A polishing head has to feel whether it holds a wafer. A held wafer pushes up a small spring-loaded stem through a rubber membrane, and the valve lets air out of a closed circuit.

Heights are from the valve's seat face, up positive.
- Seat: 316L, with a 4.5 mm hole going 4 mm down from the face and an 8.5 mm bore above it, up to +13 mm. The pocket's roof is at +16 mm.
- An O-ring, 3.5 × 2 mm, on the stem closes the hole, squeezed 10%. Open, air must flow down past the stem.
- Spring: 6 mm outside, 4.6 mm inside, between the roof and the stem. It gives the needed 12 N at a length of 13.2 mm.
- A held wafer brings the membrane's back up to -11.5 mm and must lift the stem 1.5 mm. Lift must end at 2.5 mm.
- The tip must not cut the membrane.
- 45 kPa above the seat, 38 kPa of vacuum below; dry air, up to 60 °C.
- Quantity: 400 a year.

Lengths make this valve work, so the stem is turned in one piece. The tip has to be 1.5 mm below the raised membrane, at -13 mm. The upper end is at +13.5 mm and meets the pocket's roof after 2.5 mm of lift. That makes 26.5 mm in all.

The shaft is 4 mm thick. It leaves 0.25 mm all round in the seat's hole for the air, and goes inside the spring. A disc 8 mm across and 1 mm thick carries the spring on top and presses the O-ring below. In the 8.5 mm bore it also keeps the stem upright.

The O-ring sits in a neck of 3.5 mm diameter and 1.8 mm length under the disc. The 2 mm cord is squeezed to 1.8 mm, and the neck's shoulder keeps it on when the valve opens.

The tip has a 0.6 mm radius to spare the membrane. I choose 17-4PH, bought aged, because 316L sliding on the 316L seat could seize.

The part in CadQuery (millimetres):

```python
"""Valve stem, upright; z = 0 is its tip, 13 mm below the valve's seat face when shut."""

import cadquery as cq

WEAR_T = 4.8
GLUE = 0.2
BACKING_T = 11
EDGE_T = 5
BACKING_Z = WEAR_T + GLUE
EDGE_Z = BACKING_Z + BACKING_T
BASE_Z = EDGE_Z + EDGE_T
VALVE_LIFT = 2.5
VALVE_POCKET = 12
SEAT_FLOOR = 4
STEM_R, STEM_NECK_R, POPPET_R, POPPET_T, POPPET_GAP, STEM_Z = 2, 1.75, 4, 1, 1.8, 4
POPPET_H = BASE_Z - SEAT_FLOOR + POPPET_GAP - STEM_Z
STEM_L = BASE_Z + VALVE_POCKET - VALVE_LIFT - STEM_Z

VALVE_STEM = [(0, 0), (STEM_R, 0), (STEM_R, POPPET_H - POPPET_GAP), (STEM_NECK_R, POPPET_H - POPPET_GAP), (STEM_NECK_R, POPPET_H),
              (POPPET_R, POPPET_H), (POPPET_R, POPPET_H + POPPET_T), (STEM_R, POPPET_H + POPPET_T),
              (STEM_R, STEM_L), (0, STEM_L)]

# A held wafer lifts it 1.5 mm, which lets air out of the closed circuit, down past the stem
stem = (
    cq.Workplane("XZ")
    .polyline(VALVE_STEM)
    .close()
    .revolve(360, (0, 0), (0, 1))
    .faces("<Z")
    .edges()
    .fillet(0.6)
)

result = stem
```
